A prosthetic thumb is pulled shut by a cord and must open by itself. This part joins the thumb to the hand, lets it bend and brings it back.

Positions along x from the pivot, thumb side positive:

- Seat in the thumb: round, 5.4 mm across, 12.2 mm long, centred at +6. It is open at one side, where the hinge is pushed in along the axis over a 0.5 mm lip that leaves 4.4 mm. Toward the pivot, a slot of 2.6 mm for the web flares to 4 mm.
- Seat in the hand: closed at both sides, so reached only from the front. It is 12.2 mm long, with a 6.2 mm round back centred at -8.5. The slot in front narrows from 5.5 to 4.8 mm, and ends in square lips at -5.9.
- Bend: 30°, with the cord 10.8 mm below the pivot. Bending should take no more than 5 N of cord.
- It must not pull out, and must go in by hand.
- Sweat and daily use; 50 a year, scaled to the wearer.

One piece of rubber can be joint and spring. I cut the profile by water jet from 12 mm polyurethane sheet, Shore 82A, and drill its ends. A laser would char so thick a sheet and give off toxic fumes. A new scale then needs only a new drawing and sheet ground to the new width, where casting would need a new mould.

The web is 2.2 mm thick. With E = 18 MPa and about 5 mm free, it gives 18 × 10.6/5 = 38 N mm/rad. Thirty degrees take 20 N mm, or about 2 N of cord.

The hand's end has a round 6.3 mm nose with square shoulders at -6. A 3.6 mm hole lets it squash through the 4.8 mm slot; it then opens, and the shoulders lock behind the lips. The neck behind the web thickens to 4.7 mm and fills the slot, so that bending stays in the web.

The thumb's end is a plain 5.5 mm round with a 2.4 mm hole, a light squeeze in its seat. The hole gives it room to squash past the lip, which then keeps it in.

CAD program (CadQuery, mm):

```python
"""Thumb base hinge."""

import cadquery as cq

GAP = 1.6  # between two segments, on the back
BULB = 5.5
BULB_CORE = 2.4
SPAN = 6  # from the pivot to the middle of a bulb
WEB, WEB_BLEND = 2.2, 1  # about 38 N mm a radian
THUMB_HINGE_WIDTH = 12
KNUCKLE_NECK = 4.7
KNUCKLE_NECK_FROM = 3.5
KNUCKLE_BULB = 6.3
KNUCKLE_CORE = 3.6
KNUCKLE_SPAN = 8.5
KNUCKLE_SHOULDER = 6  # from the pivot to the square shoulders that lock the head in the body


def locking_head(diameter, shoulder, width):
    """A round nose with square shoulders, behind the pivot."""
    return (
        cq.Workplane("XY", origin=(0, 0, -width / 2))
        .moveTo(-shoulder, diameter / 2)
        .lineTo(-KNUCKLE_SPAN, diameter / 2)
        .threePointArc((-KNUCKLE_SPAN - diameter / 2, 0), (-KNUCKLE_SPAN, -diameter / 2))
        .lineTo(-shoulder, -diameter / 2)
        .close()
        .extrude(width)
    )


width = THUMB_HINGE_WIDTH
web = WEB

bulb = cq.Workplane("XY", origin=(SPAN, 0, -width / 2)).circle(BULB / 2).extrude(width)

hinge = (
    cq.Workplane("XY", origin=(0, 0, -width / 2))
    .polyline([
        (SPAN, web / 2),
        (-GAP, web / 2),
        (-KNUCKLE_NECK_FROM, KNUCKLE_NECK / 2),
        (-KNUCKLE_SPAN, KNUCKLE_NECK / 2),
        (-KNUCKLE_SPAN, -KNUCKLE_NECK / 2),
        (-KNUCKLE_NECK_FROM, -KNUCKLE_NECK / 2),
        (-GAP, -web / 2),
        (SPAN, -web / 2),
    ])
    .close()
    .extrude(width)
    .union(bulb)
    .union(locking_head(KNUCKLE_BULB, KNUCKLE_SHOULDER, width))
    .edges("|Z")
    .filter(lambda e: web / 4 < abs(e.Center().y) < KNUCKLE_NECK / 3)
    .fillet(WEB_BLEND)
)
hinge = hinge.faces(">Z").workplane(origin=(SPAN, 0, 0)).hole(BULB_CORE)
hinge = hinge.faces(">Z").workplane(origin=(-KNUCKLE_SPAN, 0, 0)).hole(KNUCKLE_CORE)

result = hinge
```
